Outer body of a delivery robot, round its cargo bay. Datum: ground under the middle axle; x left, y to the tail, z up.

- Lies on a frame plate, 344 x 510 mm, top face at z 563, with M5 threads at (±112, -195), (±100, 210), (±164, 62).
- Leaves free the bay's mouth, 284 x 378 mm centred at y 3, and hinge and latch gear within x ±66, y ±232.
- A separate nose cover meets it at y -205.
- Overlaps a sensor band, 374 x 540 mm at z 272; lamps below z 265 stay visible. Water must run down between them.
- Stop button at (147, 230): 32 mm bezel, sealed by a 31 x 2.5 O-ring pushed in from above.
- M18 cam lock, 16 mm across flats, in the tail at x 0, z 515.
- Flag bracket on the right side: two M5, 24 mm apart, round y 62, z 496.
- Sun, rain, knocks. 100 a year.

A large, light cover at 100 a year suits vacuum forming, and ASA keeps its colour in the sun. The form is 389 x 555 mm at its foot and 294 high, with a 3 mm wall. Its skin has about 3.3 times the area of the foot's opening, so a mean wall of 3 mm takes a sheet of about 10 mm; a 3 mm sheet would end near 0.9 mm. The sides lean by 1.1 degrees, because upright walls would not leave the tool. Corners of 62 mm and a 16 mm shoulder help the sheet to stretch evenly. The front is sawn off at y -204, which leaves half of a 2 mm seam.

At the foot, about 4 mm stays free round the band for water to run down.

The frame carries the lid's loads, so the top needs only 6 mm holes, with play for the M5 screws. The button's hole is 36 mm: 2 mm beside the bezel squeezes the 2.5 mm ring by a fifth. A 20 degree lead-in, 1.4 mm deep, lets the ring slip in. The screws' play lets the shell shift by 0.5 mm, which is the whole squeeze on one side, so push the ring in while the screws are loose: it centres the shell on the button. Then tighten them. The lock's hole has flats 16.4 mm apart, so the barrel cannot turn.

CAD program (FreeCAD, mm):

```python
"""Shell, built with its foot at z = 0, which is shell_low (272.1 mm) above the ground; x and y are as in the brief."""

import math
import FreeCAD as App
import Part
from FreeCAD import Vector

wall = 3
barrel_d = 18
shell_w, shell_l, shell_corner, shell_shoulder, shell_h = 389, 555, 62, 16, 294
shell_play = 0.1  # at its inner face
shell_draft = 1.1  # upright walls would not leave the tool
shell_seam_y = -205
seam_gap = 2
stop_bezel_d, stop_cord, stop_squeeze = 32, 2.5, 0.5  # the O-ring between stop button and shell
lead_in_l, lead_in_angle, lead_in_r = 1.4, 20, 0.3  # its lead-in, ISO 3601-2
mouth_w, mouth_l, mouth_y, mouth_corner, gear_window = 284, 378, 3, 40, (132, 464, 4)
ring_z = 558
ring_t = 5
lock_z = 515
lock_af = 16  # the flats of an M18 cam lock
pole_y = 62
holder_z = 476
holder_h = 40
shell_top = ring_z + ring_t + shell_play + wall
shell_low = shell_top - shell_h


def tan(angle):
    return math.tan(math.radians(angle))


def both_sides(spots):
    return [(side * x, y) for side in (-1, 1) for x, y in spots]


shell_spots, roof_spots = both_sides([(112, -195), (100, 210)]), both_sides([(164, pole_y), (150, -232)])
stop_at = (147, 230)
stop_hole = stop_bezel_d + 2 * (stop_cord - stop_squeeze)
holder_spots = (-12, 12)


def rounded_face(corners):
    """A flat face from its corners, each a point and a radius."""
    arcs = []
    for i, (point, r) in enumerate(corners):
        back = (corners[i - 1][0] - point).normalize()
        ahead = (corners[(i + 1) % len(corners)][0] - point).normalize()
        half = back.getAngle(ahead) / 2
        reach = r / math.tan(half)
        middle = point + (back + ahead).normalize() * (r / math.sin(half) - r)
        arcs.append((point + back * reach, middle, point + ahead * reach))
    edges = []
    for i, (start, middle, end) in enumerate(arcs):
        edges.append(Part.LineSegment(arcs[i - 1][2], start).toShape())
        if corners[i][1] > 0:
            edges.append(Part.Arc(start, middle, end).toShape())
    return Part.Face(Part.Wire(edges))


def tub_form(w, l, corner, h, edge, lean, inset=0):
    """A drafted, round-cornered form standing on z = 0; inset gives the room inside a wall."""
    top = h - inset
    outlines = []
    for z in (0, top):
        shrink = inset + z * tan(lean)
        x, y, r = w / 2 - shrink, l / 2 - shrink, corner - shrink
        corners = [(Vector(x, -y, z), r), (Vector(x, y, z), r), (Vector(-x, y, z), r), (Vector(-x, -y, z), r)]
        outlines.append(rounded_face(corners).OuterWire)
    form = Part.makeLoft(outlines, True, True)
    return form.makeFillet(edge - inset, [e for e in form.Edges if e.CenterOfMass.z > top - 0.1])


def mouth_outline(z):
    """The shell's opening: the bay's mouth, and room for the hinge and the latch."""
    x, low, high = mouth_w / 2, mouth_y - mouth_l / 2, mouth_y + mouth_l / 2
    gear_x, gear_y, gear_r = gear_window[0] / 2, gear_window[1] / 2, gear_window[2]
    corners = [
        (x, low, mouth_corner),
        (x, high, mouth_corner),
        (gear_x, high, gear_r),
        (gear_x, gear_y, gear_r),
        (-gear_x, gear_y, gear_r),
        (-gear_x, high, gear_r),
        (-x, high, mouth_corner),
        (-x, low, mouth_corner),
        (-gear_x, low, gear_r),
        (-gear_x, -gear_y, gear_r),
        (gear_x, -gear_y, gear_r),
        (gear_x, low, gear_r),
    ]
    return rounded_face([(Vector(px, py, z), r) for px, py, r in corners])


def shell_form(inset=0):
    return tub_form(shell_w, shell_l, shell_corner, shell_h, shell_shoulder, shell_draft, inset)


def flank_holes():
    z = holder_z + holder_h / 2 - shell_low
    out = Vector(-1, 0, tan(shell_draft)).normalize()
    seat = Vector(-shell_w / 2 + z * tan(shell_draft), pole_y, z)
    return [Part.makeCylinder(5.5 / 2, wall + 2, seat + Vector(0, y, 0) + out, out * -1) for y in holder_spots]


def lock_hole():
    """A double-D hole: its flats keep the lock's barrel from turning."""
    depth = wall + 1
    af = lock_af + 0.4
    hole = Part.makeCylinder((barrel_d + 0.5) / 2, 2 * depth, Vector(0, 0, -depth))
    hole = hole.common(Part.makeBox(af, 2 * barrel_d, 2 * depth, Vector(-af / 2, -barrel_d, -depth)))
    hole = hole.makeFillet(2.5, [e for e in hole.Edges if e.BoundBox.ZLength > 1])
    z = lock_z - shell_low
    seat = Vector(0, shell_l / 2 - z * tan(shell_draft), z)
    hole.Placement = App.Placement(seat, App.Rotation(Vector(1, 0, 0), shell_draft - 90))
    return hole


def lead_in_section():
    """The stop button's hole, from the shell's top at z = 0. Its mouth is wider than the O-ring, which seals on the plain bore below."""
    bore = stop_hole / 2
    mouth = bore + lead_in_l * tan(lead_in_angle)
    corners = [
        (0, -wall - 1, 0),
        (bore, -wall - 1, 0),
        (bore, -lead_in_l, lead_in_r),
        (mouth, 0, lead_in_r),
        (mouth + 1, 0, 0),
        (mouth + 1, 1, 0),
        (0, 1, 0),
    ]
    return rounded_face([(Vector(x, 0, z), r) for x, z, r in corners])


shell = shell_form().cut(shell_form(wall))
shell = shell.cut(mouth_outline(shell_h - 5).extrude(Vector(0, 0, 6)))
for x, y in shell_spots + roof_spots:
    shell = shell.cut(Part.makeCylinder(6 / 2, wall + 2, Vector(x, y, shell_h - wall - 1)))
for hole in flank_holes():
    shell = shell.cut(hole)
shell = shell.cut(lock_hole())

lead_in = lead_in_section().revolve(Vector(0, 0, 0), Vector(0, 0, 1), 360)
shell = shell.cut(lead_in.translated(Vector(*stop_at, shell_h)))

# the shell ends at its seam
seam_y = shell_seam_y + seam_gap / 2
shell = shell.cut(Part.makeBox(shell_w + 2, shell_l, shell_h + 2, Vector(-shell_w / 2 - 1, seam_y - shell_l, -1)))

result = shell.removeSplitter()
Part.show(result)
```
